The left half of a close helmet's skull covers the head from brow to nape and helps to carry everything that swings; 600 are needed a year. Measured from the middle of the temple axis (y to the back, z up), its outside is flat and upright at x = 95 mm under a 20 mm washer, and holds an M5 pivot end, with a flat 1.8 mm from its axis, against turning. It joins a right half at x = 0, and together they clear a padded head 230 mm long and 195 mm wide at the ears, then narrow to the neck. At (y, z) it takes 4 mm rivets at (-9, -60), (-20, -157) and (68, -149), a 4 mm stop at (-36, -100), and near (-35, -127) a 5 × 3 mm latch tenon pulled with 185 N by a hook on the bevor, the chin plate that swings 1 mm outside the skull. The two lowest rivets hold the rear neck plate of the gorget, which flares out over the skull's lower edge. A peak with a hollow rib, 9 mm wide inside, sweeps over the centre line and must be stopped 115° up and back from the front.

The shell swells at the ears and narrows to the neck, so a whole skull would lock on its punch. A half pressed sideways comes free. It is 1.5 mm DC01 drawing steel: a laser-cut blank, pressed, trimmed and pierced, then TIG welded to its partner along the comb.

The half comb is pressed in the same sheet. With its partner it makes a hollow ridge 6 mm thick, which leaves the peak's rib 1.5 mm a side. At 115° (113.3° round the comb's own centre, 4 mm behind the temple axis) the comb steps up by 5.5 mm and gives the rib a square face to stop on. A 4 mm radius at the comb's root eases the draw.

The pivot hole is a D with 0.1 mm of play round the M5 end, so the pivot cannot turn. Rivet and stop holes are 4.2 mm. The latch slot is 5.2 × 3.2 mm, as a round hole would let the tenon turn. The neck flares out again below its narrowest part and gives the rear neck plate a flange to lie on.

CAD program (FreeCAD, mm):

```python
"""Skull left."""

import math
import FreeCAD as App
import Part
from FreeCAD import Vector

SHEET = 1.5
GAP = 1  # between plates that swing
LAYER = SHEET + GAP
SKULL = 0
BEVOR = LAYER
SEAT_X, SEAT_R, SEAT_BLEND = 95, 7, 18  # flat, upright seats keep both pivots on one axis
HEAD = ((96, -20, -28, -36, -42, 26, 0), (91, -47, -28, -5, -16, 26, 0), (86, -66, -25, 18, 4, 26, 0),
        (77, -86, -20, 40, 29, 26, 0), (62, -104, -14, 62, 54, 24, 0), (38, -121, -6, 85, 75, 20, 0),
        (10, -136, 3, 100, 90.5, 16, 0), (-20, -148, 6, 105, 96.5, 14, 0), (-52, -154, -8, 102, 102.5, 14, 0),
        (-83, -155, -15, 92, 100, 15, 2), (-109, -152, -22, 79, 94, 15, 8), (-127, -146, -27, 68, 87.5, 12, 12),
        (-138, -138, -29, 62, 82, 6, 13))
NECK, RIM = (-145, -130, -30, 59, 78, 2, 13), (-217, -202, -55, 112, 122, 0, 0)  # the gorget's cone
FORM = (*HEAD, *(tuple(a + (b - a) * f for a, b in zip(NECK, RIM)) for f in (0, 0.1, 0.25, 0.6, 1, 1.4, 1.8)))
BACK = 14  # behind its widest each row swells by so much, which makes room for the head inside the liner
THROAT_Z, THROAT = -127, 0.3  # below this row the bevor leans back from the form, which opens the gap under the chin
JAW = tuple((z, front + THROAT * max(THROAT_Z - z, 0), *rest) for z, front, *rest in FORM)
SKULL_SIDE = ((-150, 38, 0), (-42, 13, 35), (-44, -70, 100), (-60, -130, 40), (-62, -167, 4), (130 + BACK, -151, 0), (140, 130, 0), (-150, 130, 0))
COMB_Y, COMB_R, COMB_HALF, COMB_ROOT = 4, 113.5, 3, 4
SHOULDER, SHOULDER_AT = 5.5, 113.3  # the comb steps up, so many degrees from the front round its own centre, and stops the peak squarely
COMB_SWEEP = 12  # behind that shoulder its radius is so much larger, to run on down to the nape
NAPE_AT = ((-20, -157), (68, -149))  # the rear plate's; the hind pair bears the helmet as it stands
RIVET_HOLE = 4.2
SPIGOT_D = 5
FLAT = 1.8
KEY_R = SPIGOT_D / 2 + 0.1
KEYHOLE = ((-KEY_R, -KEY_R, 2.5), (KEY_R, -KEY_R, 2.5), (KEY_R, FLAT + 0.1, 1), (-KEY_R, FLAT + 0.1, 1))
STOP_AT = (-36, -100.3)
WIRE = 3
REACH = 38
WAVE_GAP = 0.7
SIDE_AT, SIDE_AIM = (-68, -141), -70  # (y, z), on the left
EYE_T = 3
TENON = 5
EYE_SLOT = (EYE_T + 0.2, TENON + 0.2)
STRAP_AT = (-9, -60)
HOOK_LIFT = WAVE_GAP + WIRE / 2


def row_at(rows, v):
    """The row at v, on the cubic B-spline that the rows control."""
    i = min(int(v), len(rows) - 4)
    t = v - i
    shares = (1 - t) ** 3, 3 * t**3 - 6 * t * t + 4, 3 * (t + t * t - t**3) + 1, t**3
    return [sum(s * size for s, size in zip(shares, column)) / 6 for column in zip(*rows[i:i + 4])]


def level(rows, z):
    """The v of the row at height z."""
    v = 0
    for k in range(1, 24):
        step = (len(rows) - 3) / 2**k
        v += step * (row_at(rows, v + step)[0] > z)
    return v


def point(rows, angle, v):
    """A point of an egg-shaped row, from 0 degrees in front to 180 behind; round the pivot it blends into the seat."""
    z, front, widest, back, half, keel, drop = row_at(rows, v)
    s, c = math.sin(math.radians(angle)), math.cos(math.radians(angle))
    x, y = (half + keel) * s - keel, ((front + back) * c * c + (front - back) * c) / 2 + widest * s * s
    y, z = y + BACK * min(c, 0) ** 2, z - drop * c
    away = max(math.hypot(y, z) - SEAT_R, 0) / SEAT_BLEND
    return Vector(x + (SEAT_X - x) / (1 + away**4), y, z)


def raised(rows, angle, v, lift):
    """That point raised by lift, the way out of the form."""
    p = point(rows, angle, v)
    down = (point(rows, angle, v + 0.001) - p).normalize()
    out = down.cross(point(rows, angle + 0.01, v) - p).normalize()
    return p + out * lift


def body(lift, top=90, bottom=-178, rows=FORM, step=2):
    """The left half of a form grown by lift, lofted a little past the centre plane."""
    v0, v1, sections = level(rows, top), level(rows, bottom), []
    count = round(5 * (v1 - v0))
    for i in range(count + 1):
        points = [raised(rows, angle, v0 + (v1 - v0) * i / count, lift) for angle in range(-6, 187, step)]
        a, b = points[0], points[-1]
        if i in (0, count):  # flat ends
            points = [Vector(p.x, p.y, a.z + (b.z - a.z) * (p.y - a.y) / (b.y - a.y)) for p in points]
            a, b = points[0], points[-1]
        curve = Part.BSplineCurve()
        curve.interpolate(Points=points, Parameters=[float(k) for k in range(len(points))])
        sections.append(Part.Wire([curve.toShape(), Part.makeLine(b, a)]))
    return Part.makeLoft(sections, True, False, False, 8)


def skin(solid):
    """The curved side of a form, by far its largest face."""
    return max(solid.Faces, key=lambda face: face.Area)


def spot(solid, y, z):
    """The tangent plane where a solid is met from the left at (y, z)."""
    ray = Part.makeLine(Vector(300, y, z), Vector(0, y, z))
    at = max(ray.common(solid).Vertexes, key=lambda vertex: vertex.X).Point
    side = skin(solid)
    out = side.normalAt(*side.Surface.parameter(at))
    return App.Placement(at, App.Rotation(Vector(0, 0, 1).cross(out), Vector(), out, "ZXY"))


def outline(corners):
    """A side view with rounded corners."""
    points = [Vector(0, y, z) for y, z, radius in corners]
    bends = []
    for i, (y, z, radius) in enumerate(corners):
        corner = points[i]
        back = (points[i - 1] - corner).normalize()
        ahead = (points[(i + 1) % len(points)] - corner).normalize()
        half = back.getAngle(ahead) / 2
        length = radius / math.tan(half)
        middle = corner + (back + ahead).normalize() * (radius / math.sin(half) - radius)
        bends.append((radius, corner + back * length, middle, corner + ahead * length))
    edges = []
    for i, (radius, start, middle, end) in enumerate(bends):
        edges.append(Part.makeLine(bends[i - 1][3], start))
        if radius:
            edges.append(Part.Arc(start, middle, end).toShape())
    return Part.Face(Part.Wire(edges))


def comb_arc(radius, depth, start=0, arc=360, wider=0):
    """A round-edged disc, or a sector of it that starts so many degrees up and back from the front, and curves wider from there."""
    r, half = radius - depth, COMB_HALF - depth
    a, b = Vector(-half, wider, 0), Vector(-half, half - r, 0)
    c, d = Vector(half, half - r, 0), Vector(half, wider, 0)
    profile = Part.Wire([
        Part.makeLine(a, b),
        Part.Arc(b, Vector(0, -r, 0), c).toShape(),
        Part.makeLine(c, d),
        Part.makeLine(d, a),
    ])
    comb = Part.Face(profile).revolve(Vector(0, wider, 0), Vector(-1, 0, 0), arc)
    return comb.rotated(Vector(0, 0, 0), Vector(-1, 0, 0), start).translated(Vector(0, COMB_Y, 0))


def skull_form(depth):
    """The dome with its comb, at depth under the skull's outside."""
    dome = body(SKULL - depth, step=3)
    comb = comb_arc(COMB_R, depth).fuse(
        comb_arc(COMB_R + SHOULDER, depth, SHOULDER_AT + math.degrees(depth / COMB_R), 135, COMB_SWEEP)
    ).removeSplitter()
    own_edges = Part.Compound(dome.Edges + comb.Edges)

    def at_root(edge):
        """Whether an edge is one where the comb meets the dome."""
        middle = Part.Vertex(edge.valueAt((edge.FirstParameter + edge.LastParameter) / 2))
        return own_edges.distToShape(middle)[0] > 0.001

    form = dome.fuse(comb).removeSplitter()
    return form.makeFillet(COMB_ROOT + depth, [edge for edge in form.Edges if at_root(edge)])


def latch(rivet, aim, half_form):
    """The plane of the foot of a hook's eye on the other plate, with x along the bill."""
    swing = rivet * App.Placement(Vector(0, 0, HOOK_LIFT), App.Rotation(Vector(0, 0, 1), aim))
    hole = swing.multVec(Vector(0, REACH, 0))
    side = skin(half_form)
    foot = side.distToShape(Part.Vertex(hole))[1][0][0]
    out = side.normalAt(*side.Surface.parameter(foot))
    along = out.cross(swing.Rotation.multVec(Vector(1, 0, 0))).cross(out)
    return App.Placement(foot, App.Rotation(along, Vector(), out, "ZXY"))


skull = body(SKULL)
SIDE_RIVET = spot(body(BEVOR, 30, rows=JAW), *SIDE_AT)
SKULL_EYE = latch(SIDE_RIVET, SIDE_AIM, skull)
NAPES = [spot(skull, *at) for at in NAPE_AT]
STRAP_RIVET, STOP = (spot(skull, *at) for at in (STRAP_AT, STOP_AT))

# the sheet between the form's outside and inside, trimmed to the side view
piece = outline(SKULL_SIDE).extrude(Vector(130, 0, 0)).common(skull_form(0)).cut(skull_form(SHEET))

piece = piece.cut(outline(KEYHOLE).extrude(Vector(130, 0, 0)))

for place in (*NAPES, STRAP_RIVET, STOP):
    hole = Part.makeCylinder(RIVET_HOLE / 2, 14, Vector(0, 0, -7))
    hole.Placement = place
    piece = piece.cut(hole)

slot = Part.makeBox(*EYE_SLOT, 14, Vector(-EYE_SLOT[0] / 2, -EYE_SLOT[1] / 2, -7))
slot.Placement = SKULL_EYE
piece = piece.cut(slot)

result = piece
Part.show(result)
```
